Something has to keep the rear wheels on a toy robot's axle. The axle is a steel rod 3 mm thick, with knurled ends, and it goes right through the robot. At each end a wheel turns loosely on it. The wheel's hub is 6.3 mm across with a 3.3 mm bore, and the axle stands 3.3 mm out of the hub's outer face.

The wheel must keep about 0.2 mm of end play, without the child measuring anything. In a turn the wheel pushes outward with about 2 N. The piece is pressed on by hand and is in plain view, in the colour of the wheels. It may stand out up to 6 mm from the hub. Two for each robot make 60,000 a year.

I let the axle set the play. The cap is a cup with a bore 3.1 mm deep, and its floor stops on the axle's end. With 3.3 mm of axle showing, 0.2 mm stays between cap and hub however hard it is pressed.

The bore is 2.96 mm, a light push fit, and the knurl bites into it; the 2 N from the wheel is small against that. A lead-in at the mouth helps the child start it straight.

Outside it is 5 mm across, which leaves a wall of 1 mm and a ring wide enough to hold a hub with a 3.3 mm bore. The length is 4 mm, with a floor of 0.9 and a 2 mm eye in it. It is moulded in ABS, coloured like the wheels, and parted at its inner face.

CAD program (OpenSCAD, mm):

```openscad
// Axle cap. Its floor stops on the axle's end, which leaves the wheel its play.

$fn = 96;

LEAD_IN = 0.3;
GRIP = 0.04;  // interference of a push fit, which only locates: a knurl, ring or neighbour holds the piece
CAP_D = 5;
CAP_L = 4;
CAP_FLOOR = 0.9;
CAP_EYE = 2;
REAR_AXLE_D = 3;

eps = 0.01;

// A hole of d, up from z = 0, where it has a lead-in.
module hole(d, depth) {
    rotate_extrude()
        polygon([
            [0, -eps],
            [d / 2 + LEAD_IN, -eps],
            [d / 2 + LEAD_IN, 0],
            [d / 2, LEAD_IN],
            [d / 2, depth],
            [0, depth]
        ]);
}

// A peg of d, up from z = 0, with a lead-in at its end.
module peg(d, length) {
    rotate_extrude()
        polygon([
            [0, 0],
            [d / 2, 0],
            [d / 2, length - LEAD_IN],
            [d / 2 - LEAD_IN, length],
            [0, length]
        ]);
}

difference() {
    peg(CAP_D, CAP_L);
    hole(REAR_AXLE_D - GRIP, CAP_L - CAP_FLOOR);
    translate([0, 0, -eps])
        cylinder(d = CAP_EYE, h = CAP_L + 2 * eps);
}
```
